A press platen, 400 x 500 mm, runs at up to 220 °C. Its top and sides need a guard that keeps hands off the hot metal and holds down a 10 mm insulating mat. Heights count from the platen's hot face; positions from its middle, x to the right and y to the rear.

- The guard's top rests at a height of 38 mm, on the base of a steel bracket and on four sleeves.
- Bracket: two upright walls, 5 mm thick and 90 mm long, with outer faces at x = ±61.5. They rise from the base in bends of 5 mm inside radius. Its M6 bolts, at (±43, ±30), also pass through the guard.
- Sleeves: on M4 studs at (±188, ±212). The platen grows more than the guard, and moves each stud outwards by about 1 mm.
- An M20 conduit fitting at (100, 122).
- Earth: a 230 V element heats the platen, so the guard is earthed. The lead's M4 ring terminal goes on a stud under the top, at (72, 157).
- The lower edge must stay clear of the work, which meets the hot face.

Volume: 400 a year.

Large, thin and near heat, this is a sheet-metal part: 0.8 mm DC01 steel, laser cut, folded and powder coated.

It measures 420 x 530 mm outside. That leaves the skirt 9 mm of air beside the platen's long sides and 14 mm at its ends, so the skirt never touches hot metal. The skirt ends 3 mm above the hot face, clear of the work. Between top and skirt each side has a bevel, 21 mm high at 55°, so there is no sharp edge at hand height. The bevel comes closer to the platen than the skirt does: on the long sides it passes the top edge, 28 mm up, at just over 2 mm. Heat moves that edge outwards by 0.9 mm, so it still clears. The corner mitres stay open by a hair, which saves welding and grinding thin sheet.

The bracket's bolts fix the guard in the middle. At the studs I cut slots of 7 x 4.5 mm that point to the centre. An M4 stud has 1.5 mm each way in them, more than the growth, so the sheet does not buckle.

Two windows, 11 x 91 mm, let the bracket's walls through, and a 20.3 mm hole takes the fitting.

For the earth lead, an M4 x 10 flanged stud is welded under the top at (72, 157) before coating, and its thread is masked: powder would insulate the terminal, and a loose live wire could then make the guard live.

The model, in CadQuery:

```python
"""Cover. Upside down: its top lies on z = 0."""

from math import atan2, degrees, dist, radians, sin, tan
import cadquery as cq

COVER_W, COVER_L, COVER_T, COVER_Z, COVER_LOW, BEVEL_H, BEVEL = 420, 530, 0.8, 38, 3, 21, 55
COVER_STUDS, YOKE_BOLTS, GLAND_AT, GLAND_HOLE = (376, 424), (86, 60), (100, 122), 20.3
COVER_SLOT = (7, 4.5)  # under the dome nuts, which are only snug: the studs slide outward as the platen heats
COVER_EARTH, EARTH_STUD = (72, 157), [(5.5, 0.8), (4, 10)]  # diameter and height of the weld stud's flange and M4 thread
YOKE_T = 5
YOKE_L = 90
BLOCK_W = 112
YOKE_PLAY = 1
YOKE_W = BLOCK_W + YOKE_PLAY + 2 * YOKE_T


def grid(size):
    return [(i * size[0] / 2, j * size[1] / 2) for i in (-1, 1) for j in (-1, 1)]


def flange(a, b, t, length, angle=90, flare=0, panel=cq.Location()):
    """Folds a flange up on the left of a panel's edge a-b, and returns it with the flange's own plane."""
    width, lift = dist(a, b), 2 * t
    edge = panel * cq.Location((a[0], a[1], 0), (0, 0, 1), degrees(atan2(b[1] - a[1], b[0] - a[0])))
    flat = edge * cq.Location((0, 0, lift), (1, 0, 0), angle) * cq.Location((0, 0, -lift))
    bend = (
        cq.Workplane(cq.Plane(edge * cq.Location((0, 0, 0), (1, 0, 0), 90)))
        .rect(width, t, centered=False)
        .revolve(angle, (0, lift, 0), (1, lift, 0))
    )
    leaf = (
        cq.Workplane(cq.Plane(flat))
        .polyline([(0, 0), (width, 0), (width + flare, length), (-flare, length)])
        .close()
        .extrude(t)
    )
    return bend.union(leaf), flat


t, run, slope = COVER_T, BEVEL_H / tan(radians(BEVEL)), BEVEL_H / sin(radians(BEVEL))
upper, lower = 2 * t * tan(radians(BEVEL / 2)), 2 * t * tan(radians(45 - BEVEL / 2))
x, y, bevel = COVER_W / 2 - run - upper, COVER_L / 2 - run - upper, slope - upper - lower
corners, flare = [(-x, y), (x, y), (x, -y), (-x, -y)], run - 0.3  # the mitres stay open by a hair and are not welded

cover = cq.Workplane("XY").box(2 * x, 2 * y, t, centered=(True, True, False))
for a, b in zip(corners, corners[1:] + corners[:1]):
    side, face = flange(a, b, t, bevel, BEVEL, flare=flare)
    rim, _ = flange(
        (-flare, bevel),
        (dist(a, b) + flare, bevel),
        t,
        COVER_Z + t - COVER_LOW - BEVEL_H - lower,
        90 - BEVEL,
        panel=face,
    )
    cover = cover.union(side).union(rim)

cover = cover.cut(
    cq.Workplane("XY")
    .rarray(YOKE_W - 2 * YOKE_T, 1, 2, 1)
    .rect(2 * YOKE_T + 1, YOKE_L + 1)
    .extrude(t)
)
for places, d in [(grid(YOKE_BOLTS), 6.6), ([(-GLAND_AT[0], GLAND_AT[1])], GLAND_HOLE)]:
    cover = cover.cut(cq.Workplane("XY").pushPoints(places).circle(d / 2).extrude(t))
for p in grid(COVER_STUDS):
    slot = cq.Workplane("XY").center(*p).slot2D(*COVER_SLOT, degrees(atan2(p[1], p[0]))).extrude(t)
    cover = cover.cut(slot)
for d, height in EARTH_STUD:  # welded on before coating, with the thread masked
    stud = cq.Workplane("XY", origin=(-COVER_EARTH[0], COVER_EARTH[1], t)).circle(d / 2).extrude(height)
    cover = cover.union(stud)

result = cover
```
